We need fixed blades for a turbomolecular pump, to stand between spinning blade rows and send gas downward. Two levels use the same blades.

The rotor is one piece and already in place when they go in, so they must enter from the side. It turns clockwise seen from above, at 300 m/s at its 83 mm tips, and its blades lead with their upper edges. Between two rows its core is 46.5 mm across.

Heights count from the top of the ring that the blades rest on. The row below ends at -0.75 mm and the row above starts at 5.25 mm. Keep at least 0.7 mm from both and from the core. Rings of 84.5 mm bore clamp the blades' carrier from above and below, inside a lip of 89 mm bore.

Gas must not slip straight back past the rotor's tips. Air is let in only slowly. Each level takes two pieces, so a pump takes four: 2,400 a year.

Entry from the side means half rings. Both halves are alike: each has 14 spokes, and the first spoke of one closes the last window of the other. At 2,400 a year, press tools that slit, fold and blank 0.5 mm sheet are worth making. 5052-H32 takes the fold, whose inside radius equals the sheet's thickness.

Each blade is slit free on three sides and folded up 35° from its spoke, leaning against the rotor's blades. The slits are 0.5 mm wide. The blades widen outward and rise 4.4 mm at the outer end, which leaves 0.85 mm to the row above. Folded to 40°, they would rise 4.9 mm and halve that gap.

The inner rim is 48 mm inside, 0.75 mm clear of the core. The outer rim runs from 82 to 88.7 mm. Its outer 2.1 mm is clamped, and its inner edge reaches under the 83 mm tips, so the gap round them gives no straight way back.

The model, in build123d:

```python
"""Upper stator."""

import math
from build123d import *

STACK_D = 92
TIP_D = 83
UPPER_STATOR = (4.5, 35, 52, 28)
STATOR_D, STATOR_RIM, SHEET, SPOKE, SLIT = 88.7, 2, 0.5, 1.2, 0.5
STATOR_TIP_D = TIP_D - 1  # the outer rim covers the gap round the rotor's tips, so no gas flies straight back


def stator_cell(row, inset):
    """The window beside one spoke; with an inset, the flat blade in it, which hangs on the spoke."""
    pitch = math.radians(360 / row[3])
    inner, outer = row[2] / 2 + inset, STATOR_TIP_D / 2 - inset
    free_edge = [(r * math.cos(pitch - inset / r), r * math.sin(pitch - inset / r)) for r in (outer, inner)]
    return [(inner, SPOKE + inset / 2), (outer, SPOKE + inset / 2), *free_edge]


def bend_allowance(row):
    return math.radians(row[1]) * (1 + 0.38) * SHEET


row = UPPER_STATOR

_, angle, root_d, count = row
flat = stator_cell(row, SLIT)
hinge = Axis((*flat[0], 2 * SHEET), (1, 0, 0))
with BuildPart() as blade:
    with BuildSketch(Plane(Pos(hinge.position) * Rot(X=angle) * Pos(-hinge.position))):
        Polygon(*flat[:2], *[(x, y - bend_allowance(row)) for x, y in flat[2:]], align=None)
    extrude(amount=SHEET)
    revolve(blade.faces().sort_by(Axis.Y)[0], hinge.reverse(), angle)
with BuildPart() as stator:
    with BuildSketch():
        Circle(STATOR_D / 2)
        Circle(root_d / 2 - STATOR_RIM, mode=Mode.SUBTRACT)
        Rectangle(STACK_D, STACK_D, align=(Align.CENTER, Align.MAX), mode=Mode.SUBTRACT)
        with PolarLocations(0, count // 2, 0, 180):
            Polygon(*stator_cell(row, 0), align=None, mode=Mode.SUBTRACT)
            Polygon((flat[0][0], SPOKE), (flat[1][0], SPOKE), flat[1], flat[0], align=None)
    extrude(amount=SHEET)
    with PolarLocations(0, count // 2, 0, 180):
        add(blade.part)

result = stator.part
```
